When a vineyard spraying tool is set down, its 275 kg with a full tank pass through this lengthwise member to two skids. Measured forward from the rear skid's centre, the front skid lies at 1175 mm, and three cross rails of the tool's frame rest on top at 390, 920 and 1305 mm. Skids and rails are 40 mm square slotted aluminium profiles, drilled for two M8 bolts 40 mm apart at every crossing. The skids are bolted from below. The lift that sets the tool down holds it level. The frame may stand on uneven soil, wet with spray liquid. Twenty tools are built a year.

With both skids bearing, the worst case puts the whole 2.7 kN on the rail at 390 mm: 2700 × 390 × 785 / 1175 = 0.70 kN·m. I use an 80 x 40 mm slotted profile, laid flat. Its two slots match the bolts' 40 mm spacing, and it needs no welding. I estimate 7500 mm³ of section modulus at the drilled crossing, so about 94 MPa, against a yield of about 170. On uneven soil the rear skid may touch first and take the whole weight while the lift holds the tool level: 2700 × 390 = 1.05 kN·m, or about 140 MPa. That leaves little for the lift's own weight on top, so the front skid must be packed up before the lift is let right down.

It is sawn to 1345 mm, 20 mm past the rear skid's centre and flush with the foremost rail.

At the three rails the slot's lips are opened to 14 mm round each 9 mm hole. The bolt heads sink to the slot's floor and stay clear of the soil. At the skids plain 9 mm holes are enough, because the nuts bear on the top face. The open slot leaves an M8 nut at most 2 mm of lip on each side, so each nut needs a 30 x 2 mm washer under it.

The part in CadQuery (millimetres):

```python
"""Keel, drawn along z from its rear end, 20 mm behind the rear skid's centre; y is up.

The _X places count from a point 370 mm ahead of that centre.
"""

import cadquery as cq

BOTH = (-1, 1)
TAP_DRILL = {3: 2.5, 4: 3.3, 5: 4.2, 6: 5, 8: 6.8, 10: 8.5, 12: 10.2}
CLEAR = {3: 3.4, 4: 4.5, 5: 5.5, 6: 6.6, 8: 9, 10: 11, 12: 13.5}
BAR, SLOT_LIP, SLOT_DEEP = 40, 4.5, 11
MIDDLE_X = 20
CABINET_X = 550
MAST_X = 935
FRONT_X = MAST_X + BAR / 2
SKIDS_X = (-370, 805)
KEEL_FROM = SKIDS_X[0] - BAR / 2


def cross_holes(d, xs, reach, y=0):
    """Cylinders along y, centred on height y, in both cells at each of the places xs."""
    centres = [(s * BAR / 2, x - KEEL_FROM) for s in BOTH for x in xs]
    return (
        cq.Workplane("XZ", origin=(0, y, 0))
        .pushPoints(centres)
        .circle(d / 2)
        .extrude(reach / 2, both=True)
    )


def profile_section(cells):
    """Outline, voids and screw ports of a slot 8 profile that is one or two cells wide."""
    half, under, floor = BAR / 2, BAR / 2 - SLOT_LIP, BAR / 2 - SLOT_DEEP
    lip = [(4, half), (4, under), (10, under), (10, floor + 2.8), (7.2, floor)]
    groove = lip + [(-u, v) for u, v in lip[::-1]]
    corner = [(2 - half, half), (-half, half - 2)]
    void = [(-11.8, 11.8), (-11.8, 18.2), (-17.2, 18.2), (-18.2, 17.2), (-18.2, 11.8)]
    ports = [BAR * (k - (cells - 1) / 2) for k in range(cells)]
    rim, voids = [], []
    for (c, s), row in zip([(1, 0), (0, 1), (-1, 0), (0, -1)], [ports[::-1], ports[:1], ports, ports[-1:]]):
        for x in row:
            rim += [(x + c * u - s * v, s * u + c * v) for u, v in groove]
        rim += [(row[-1] + c * u - s * v, s * u + c * v) for u, v in corner]
        voids.append([(row[-1] + c * u - s * v, s * u + c * v) for u, v in void])
    if cells == 2:
        middle = [(8, -18), (8, -11), (13, -6), (13, 6), (8, 11), (8, 18)]
        voids.append(middle + [(-u, -v) for u, v in middle])
    return rim, voids, [(x, 0) for x in ports]


def profile(length, cells=1):
    rim, voids, ports = profile_section(cells)
    section = cq.Workplane("XY").polyline(rim).close()
    for void in voids:
        section = section.polyline(void).close()
    return section.pushPoints(ports).circle(TAP_DRILL[8] / 2).extrude(length)


bar = profile(FRONT_X - KEEL_FROM, 2)

# M8 holes through a profile; the lips are opened so that a head seats on the slot's floor.
joints = (MIDDLE_X, CABINET_X, MAST_X)
bar = bar.cut(cross_holes(CLEAR[8], joints, BAR))
for s in BOTH:
    bar = bar.cut(cross_holes(14, joints, 12, y=s * BAR / 2))

bar = bar.cut(cross_holes(CLEAR[8], SKIDS_X, 140))

result = bar
```
